The tilting gear table of a grinding machine is set by a handwheel, through a gear pair and a worm. This shaft joins the larger gear to the worm inside the hollow cast column.

- Lengths count from the column's outer side face. Three 25 mm bores in line carry the shaft, at 0 to 25, 240 to 355 and 475 to 590 mm.
- A plug fills the first 8 mm of the outer bore.
- The gear sits between 25 and 66 mm, the worm between 355 and 475. Both have 25 mm bores, and parallel 6 mm holes across their hubs at 55.35 and 462.5 mm.
- Gear and worm are lowered in from above. The shaft can only enter through the outer bore.
- The worm's hubs pass its thrust to the column.
- Torque: 100 N by hand at 88 mm radius, geared 3:1, gives 26 N m.
- It turns slowly, in grease.
- 60 a year.

The shaft has to pass through the outer bore, the gear, two bearing bores and the worm, so it has one diameter from end to end; a collar would stop it at the wall. I take C45 bright bar, face and chamfer it in a collet, ream the cross holes and grind it centreless to 24.95 mm. That leaves 0.05 mm of play in the bores.

It is 576 mm long. It starts 9 mm inside the column's face, 1 mm behind the plug, and ends 5 mm before the last bore does.

Two cross holes of 5.98 mm take 6 mm pins with a light press. The pins carry the torque and also hold gear and worm in place along the shaft, so it needs no keyways or shoulders. The weakest section is at a cross hole: 26,400 N mm / (π × 24.95³ / 16 - 6 × 24.95² / 6) = 11 MPa. C45 as sold is ample.

CAD program (CadQuery, mm):

```python
"""Worm shaft, along z. Zero is the column's middle; its outer side face, from which the brief counts, lies at z = -415."""

import cadquery as cq

RUN = 0.05
PIN_GRIP = 0.02
COLUMN_X = (-415, 415)
COLUMN_WALL = 25
COLUMN_RIB_X = (150, 175)
WORM_LENGTH, WORM_ROOM, WORM_SHAFT = 70, 120, 25
SETTING_GEAR_WIDTH, SETTING_GEAR_HUB = 20, 20
CROSS_PIN_D = 6

COLUMN_INSIDE = COLUMN_X[0] + COLUMN_WALL
GEAR_FACE = COLUMN_INSIDE + 0.35
GEAR_PIN_X = GEAR_FACE + SETTING_GEAR_WIDTH + SETTING_GEAR_HUB / 2
WORM_PIN_X = (WORM_ROOM + WORM_LENGTH) / 4

bottom, top = COLUMN_X[0] + 9, COLUMN_RIB_X[1] - 5

shaft = (
    cq.Workplane("XY", origin=(0, 0, bottom))
    .circle((WORM_SHAFT - RUN) / 2)
    .extrude(top - bottom)
    .edges("%CIRCLE")
    .chamfer(1)
)

cross_holes = (
    cq.Workplane("XZ")
    .pushPoints([(0, GEAR_PIN_X), (0, WORM_PIN_X)])
    .circle((CROSS_PIN_D - PIN_GRIP) / 2)
    .extrude(WORM_SHAFT / 2, both=True)
)

result = shaft.cut(cross_holes)
```
